- Links a ball nut to the sliding plate above it, so that the screw moves the plate.
- Datum: the screw's axis and the seat of the nut's flange.
- Nut: body 28 mm across and 40 long, flange 48 x 40, four M5 screws on 38.
- Slide plate: underside 48 above the axis. Two M6 screws come down 36 each side of the axis, 20 behind the seat.
- Fixed plate: 34 below the axis.
- At the ends of travel, 20 mm rubber buffers strike at axis height: 36 to one side at the front, 36 to the other at the back. Force up to 2 kN.
- End-of-travel switches, 18 high, stand on the fixed plate with their faces 49 to one side. They must see metal 1 mm away.
- 120 a year; enclosed, clean.

One block can be nut housing, stop and switch target at once. It is milled from 6061, 96 wide and 40 long.

- Its width puts one side 1 mm from the switches and gives both buffers a full face to hit.
- It reaches 31 below the axis. That leaves 3 mm over the fixed plate, and overlaps 15 of the switches' 18 mm. The lower corner on the switches' side is square with its edge broken 0.5 mm, so 14.5 mm of that is flat metal at 1 mm. A 6 mm radius, as on the other lower corner, would leave only 9 mm, too little to rely on.
- The 28 bore supports the nut over its whole body. The M5 threads, 12 deep, keep 2.5 mm of metal to it.
- A 2 kN push acts 48 below the slide plate. The screws sit in the middle of the 40 long foot: 2 × 48 / 20 = 4.8 kN, or 2.4 kN each, which M6 holds. The threads are 14 deep.

The model, in CadQuery:

```python
"""Nut block. Hangs from the slide plate, so it is drawn upside down."""

import cadquery as cq

Z_TABLE = 510
TABLE_T = 20
Z_TABLE_TOP = Z_TABLE + TABLE_T
CARRIAGE = (77.5, 44, 30)
BED_H = 52
Z_RAIL = Z_TABLE_TOP + BED_H
Z_SLIDE = Z_RAIL + CARRIAGE[2]
SCREW_H = 34
Z_SCREW = Z_TABLE_TOP + SCREW_H
NUT_D = 28
NUT_PCD = 38
NUT_BLOCK_L = 40
NUT_BLOCK_DROP = 31
NUT_SCREW_Y = 36
TRIM_BLOCK_W = 96
SWITCH_EDGE = 0.5  # breaks the square corner that the switches see
PITCH = {3: 0.5, 4: 0.7, 5: 0.8, 6: 1, 8: 1.25, 10: 1.5, 12: 1.75}
LEAD_IN = 0.5
SIDES = (-1, 1)


def tap(points, d, depth):
    """Blind threads, drilled three pitches deeper."""
    down = cq.Vector(0, 0, -1)
    thread = cq.Solid.makeCylinder(d / 2, depth, cq.Vector(), down)
    core = cq.Solid.makeCylinder((d - PITCH[d]) / 2, depth + 3 * PITCH[d], cq.Vector(), down)
    tool = thread.fuse(core)
    return points.cutEach(lambda loc: tool.moved(loc), True)


top = Z_SLIDE - Z_SCREW
housing = (
    cq.Workplane("XY")
    .box(TRIM_BLOCK_W, top + NUT_BLOCK_DROP, NUT_BLOCK_L, centered=(True, False, False))
    .translate((0, -top, -NUT_BLOCK_L))
    .edges("|Z and >X and >Y")
    .fillet(6)
    .edges("|Z and <X and >Y")  # the switches stand on the -x side
    .chamfer(SWITCH_EDGE)
)

# Fitting bore with a lead-in
housing = (
    housing.faces(">Z")
    .workplane(origin=(0, 0, 0))
    .cskHole(NUT_D, NUT_D + 2 * LEAD_IN, 90)
)
housing = tap(
    housing.faces(">Z").workplane(origin=(0, 0, 0)).polarArray(NUT_PCD / 2, 45, 360, 4),
    5,
    12,
)
housing = tap(
    housing.faces("<Y")
    .workplane(origin=(0, -top, -NUT_BLOCK_L / 2))
    .pushPoints([(k * NUT_SCREW_Y, 0) for k in SIDES]),
    6,
    14,
)

result = housing
```
